- Buoyancy block for the flank of a flooded pool robot; it keeps the robot upright in the water. Lift needed: at least 1.4 N each.
- Two hollow towers rise through its space, 115 mm apart. Both taper from 15.3 mm across at the bottom of the space to 14.0 mm at the top.
- Ribs on the flank give it a seat; 49.5 mm above them, at the second tower, is the underside of the shell.
- Sideways, it has 17 mm from the tower line to the outer wall and about 24 mm to a basket that is lifted in and out.
- It must not turn, rattle or need any tool to fit.
- Pressure of 2.5 m of water, chlorine, years of soaking.
- 40,000 a year, the same piece for left and right.

Foam that soaks up water would lose its lift within a season, so this is rigid closed-cell polypropylene bead foam, formed in a shut mould with a skin all round.

The block is 125 x 31 x 49.3 mm. Less its holes, that is about 173 cm³, or 1.7 N before the foam's own small weight.

It pushes down over the first tower. The bore tapers with the tower and is 0.1 mm tighter, so it grips over its whole height. A second full bore would have to match the towers' spacing exactly. Instead the far end has a shallow hollow, 15.6 mm across, that straddles the second tower and only stops the block from turning.

The shell closes 0.2 mm above its far end and keeps it down. The block is symmetrical about the tower line, so one mould serves both flanks.

The part in CadQuery (millimetres):

```python
"""Rear float. Closed-cell foam, pushed over a middle tower, the origin, and forked round the rear one."""

from math import hypot
import cadquery as cq

DRAFT = 1
SIDES = (-1, 1)  # left, right
TOWERS = [(x, s * y) for x, y in ((-1, 80), (178, 124), (293, 122)) for s in SIDES]
REAR_FLOAT_W = 31
REAR_FLOAT_H = 49.3


def post(x, y, height, d, draft=DRAFT):
    """A round core, d across at the bottom, that narrows upward."""
    return cq.Workplane("XY", origin=(x, y, 0)).circle(d / 2).extrude(height, taper=draft)


long = hypot(TOWERS[5][0] - TOWERS[3][0], TOWERS[5][1] - TOWERS[3][1])

outline = cq.Sketch().rect(long + 10, REAR_FLOAT_W).vertices().fillet(5).reset()
body = (
    cq.Workplane("XY", origin=(long / 2 - 9, 0, 0))
    .placeSketch(outline)
    .extrude(REAR_FLOAT_H, taper=DRAFT)
    .cut(post(0, 0, REAR_FLOAT_H, 15.2, 0.75))
    .cut(post(long, 0, REAR_FLOAT_H, 15.6, 0.75))
)

result = body
```
